- Carries surge current from two varistors to a spring contact in the socket. Datum: the plug's rear face (x = 0, forward positive) and its middle (y, z).
- The varistors are 34 mm square, centred on x 28.8, z 0. They are soldered to both faces of this part, whose middle plane is y 3.5. The other pole covers their outer faces, so leave 1.5 mm bare along their edges.
- The spring contact takes a blade 1 mm thick and 7.5 mm wide, lying flat at z -10, from y -5.5 to 2. The blade reaches back to x -10 and pushes the contact's jaws apart as it enters.
- Between the two, a tray wall, from x 10.3 to 11.2, can be crossed only at z -8.3 to 1.3. Any bend toward the blade has to fit between this wall and the plug's rear wall, whose inner face is at x 2.
- One surge is 12.5 kA, 10/350 µs, or 39 kJ/Ω.
- Quantity: 40,000 a year.

Plate and blade can be one piece, which saves a joint in the surge path. The blade has to be 1 mm thick, so the whole part is pressed from 1 mm copper and tinned for soldering and contact.

The plate is 31 mm square, which leaves the 1.5 mm margin on the varistors except where the tail crosses it. A tail, 9 mm high from z -8 to 1, leaves the plate through the gap in the tray wall. Near the rear it turns through 90°, with a 0.8 mm inside radius, to lie flat at z -10. From there the blade runs back to x -10. Its leading corners are cut by 1.5 mm across its width, which helps it find its slot in the socket's wall. The cuts do not help to part the jaws, which close on the blade's flat faces: there a square leading edge, 1 mm thick, would scrape the tin off the jaws. So this edge has a coined bevel on both faces, 0.3 mm deep over a length of 1 mm, which leaves it 0.4 mm thick at the tip. The jaws come to rest about 4 mm behind the bevel, on the blade's full thickness.

The blade is the narrowest section, 7.5 mm². A surge warms it by 39,000 × 1.75e-8 / ((7.5e-6)² × 3.45e6) = 3.5 K. Heat is no problem, and the section needs no thickening anywhere.

CAD program (build123d, mm):

```python
"""Centre electrode."""

from build123d import *

BLADE_Z, BLADE_T, BLADE_R, BLADE_Y, BLADE_L, BLADE_LEAD = 10, 1, 0.8, (-2, 5.5), 10, 1.5
BLADE_BEVEL = (1, 0.3)   # length and depth, on each face of the leading edge
VARISTOR_T = 2
VARISTOR_X = 28.8
FILM = 0.05
PLATE = 31
PLATE_T = 0.4
TAIL_Z = 1
PARTITION = 1
REAR_X = 2
POCKET_REAR = 10.3
OUTER_Y = (PARTITION + PLATE_T) / 2
CENTRE_Y = OUTER_Y + VARISTOR_T + 2 * FILM + (PLATE_T + BLADE_T) / 2
BLADE_ROOT = (REAR_X + 0.1, POCKET_REAR - 0.2)


def side(y):
    """Sketch plane in x and z; a positive amount extrudes toward -y."""
    return Plane.XZ.offset(-y)


def rect(u0, u1, v0, v1, mode=Mode.ADD):
    return Polygon((u0, v0), (u1, v0), (u1, v1), (u0, v1), mode=mode) if (u1 - u0) * (v1 - v0) > 0 else rect(u1, u0, v0, v1, mode)


def strip(points, t, r):
    """Section of a bent strip from the corners of its middle line."""
    with BuildSketch() as section:
        with BuildLine():
            FilletPolyline(*points, radius=r + t / 2)
        trace(line_width=t)
    return section.sketch


def blade_line(s, start):
    """(y, z) of a plate that turns into the upper (s = 1) or lower blade."""
    return [(-s * CENTRE_Y, start), (-s * CENTRE_Y, s * BLADE_Z), (s * BLADE_Y[1], s * BLADE_Z)]


def blade(s, start):
    with BuildPart() as contact:
        with BuildSketch(Plane.YZ.offset(BLADE_ROOT[0])):
            add(strip(blade_line(s, start), BLADE_T, BLADE_R))
        extrude(amount=BLADE_ROOT[1] - BLADE_ROOT[0])
        with BuildSketch(Plane.XY.offset(s * BLADE_Z)) as tongue:
            rect(-BLADE_L, BLADE_ROOT[0], s * BLADE_Y[0], s * BLADE_Y[1])
            chamfer(tongue.vertices().group_by(Axis.X)[0], BLADE_LEAD)
        extrude(amount=BLADE_T / 2, both=True)
        run, depth = BLADE_BEVEL
        low, high = BLADE_T / 2 - depth, BLADE_T / 2 + depth
        corners = [(-BLADE_L - run, low), (-BLADE_L, low), (2 * run - BLADE_L, high), (-BLADE_L - run, high)]
        with BuildSketch(Plane.XZ):   # coined bevels that part the jaws
            for v in (-1, 1):
                Polygon(*[(x, s * BLADE_Z + v * z) for x, z in corners[::v]])
        extrude(amount=BLADE_Y[1] + 1, both=True, mode=Mode.SUBTRACT)
    return contact.part


with BuildPart() as electrode:
    with BuildSketch(side(CENTRE_Y)):
        with Locations((VARISTOR_X, 0)):
            RectangleRounded(PLATE, PLATE, 2)
        rect(BLADE_ROOT[0], VARISTOR_X, 2 - BLADE_Z, TAIL_Z)
    extrude(amount=BLADE_T / 2, both=True)
    add(blade(-1, TAIL_Z))

result = electrode.part
```
